The forearm of a 6 kg welding robot swings on one cross pin at the elbow. From the joint's middle plane, both sides alike, the pin passes through:

- the forearm's lug, bored 25 mm, out to 36 mm;
- a loose spacer from 36 to 47 mm;
- the inner ring of a taper roller bearing, 25 mm in bore, from 47 to 62 mm.

Beyond each ring there is a greased room 41 mm in diameter, closed by a cap at 72 mm. Lug, spacers and rings must turn as one with the pin, without fretting. Each bearing carries up to 6 kN across the pin. The forearm is already in place when the pin goes in, so it has to enter from one side without force, and come out again for service. Please plan for 400 a year.

Sliding in by hand and yet never fretting means a loose fit that is clamped endwise. The shank is ground to 24.99 mm for the 25 mm bores. A head at one end and a thread at the other squeeze rings, spacers and lug together over 124 mm.

Between the lug's side and the bearing's middle 6 kN acts on 18.5 mm: 111 N m, or 72 MPa in a 25 mm section. Tempered 42CrMo4 carries that easily and gives a sound thread and seat. The pin is turned from bar.

The end rooms are only 10 mm deep, so both ends must be short. The head is 8 mm thick and 30 mm across, and its outer 5 mm is milled to a 27 mm hexagon for a spanner. The other end has a fine M20 × 1 thread for a flat slotted nut, and stands out 8 mm. Thread locker keeps the nut tight, as the pin has no groove for a tab washer. Both ends stay 2 mm clear of the caps.

The head can't be wider. The bearings' narrow ends face outward, and there a 32005, 25 × 47 × 15 mm, allows a shoulder of at most 30 mm, or its cage can rub. The nut is sold 32 mm across, 2 mm too wide for the other ring, so its designer is asked to have the 3 mm next to the ring turned to 30 mm too.

The model, in build123d:

```python
"""Elbow pin, along z from under its head, which lies 62 mm from the joint's middle plane, toward its thread."""

from build123d import *

ELBOW_BEARING = (25, 47, 15, 11.5, 15)
LUG_SIDE, ELBOW_SPACER_L = 36, 11
ELBOW_PIN_L = 2 * (LUG_SIDE + ELBOW_SPACER_L + ELBOW_BEARING[2])
ELBOW_PIN_HEAD, ELBOW_PIN_HEXAGON, ELBOW_PIN_FLATS, ELBOW_PIN_END = 8, 5, 27, ELBOW_PIN_L + 8
# The head is 30 across, the widest shoulder that clears the cage at a 32005's narrow end
ELBOW_PIN = [(0, -ELBOW_PIN_HEAD), (30, -ELBOW_PIN_HEAD, 0.5), (30, 0), (24.99, 0), (24.99, ELBOW_PIN_L - 4.5), (20, ELBOW_PIN_L - 2.5), (20, ELBOW_PIN_END, 0.8), (0, ELBOW_PIN_END)]


def turned(profile):
    """A turned profile, revolved about z."""
    with BuildPart() as piece:
        with BuildSketch(Plane.XZ) as half:
            Polygon(*[(p[0] / 2, p[1]) for p in profile], align=None)
            for d, z, size in (p for p in profile if len(p) == 3):
                corner = half.vertices().sort_by_distance((d / 2, z, 0))[0]
                if size > 0:
                    chamfer(corner, size)
                else:
                    fillet(corner, -size)
        revolve(axis=Axis.Z)
    return piece.part


with BuildPart() as pin:
    add(turned(ELBOW_PIN))
    with BuildSketch(Plane.XY.offset(-ELBOW_PIN_HEAD)):
        Circle(ELBOW_PIN_FLATS)
        RegularPolygon(ELBOW_PIN_FLATS / 2, 6, major_radius=False, mode=Mode.SUBTRACT)
    extrude(amount=ELBOW_PIN_HEXAGON, mode=Mode.SUBTRACT)

result = pin.part
```
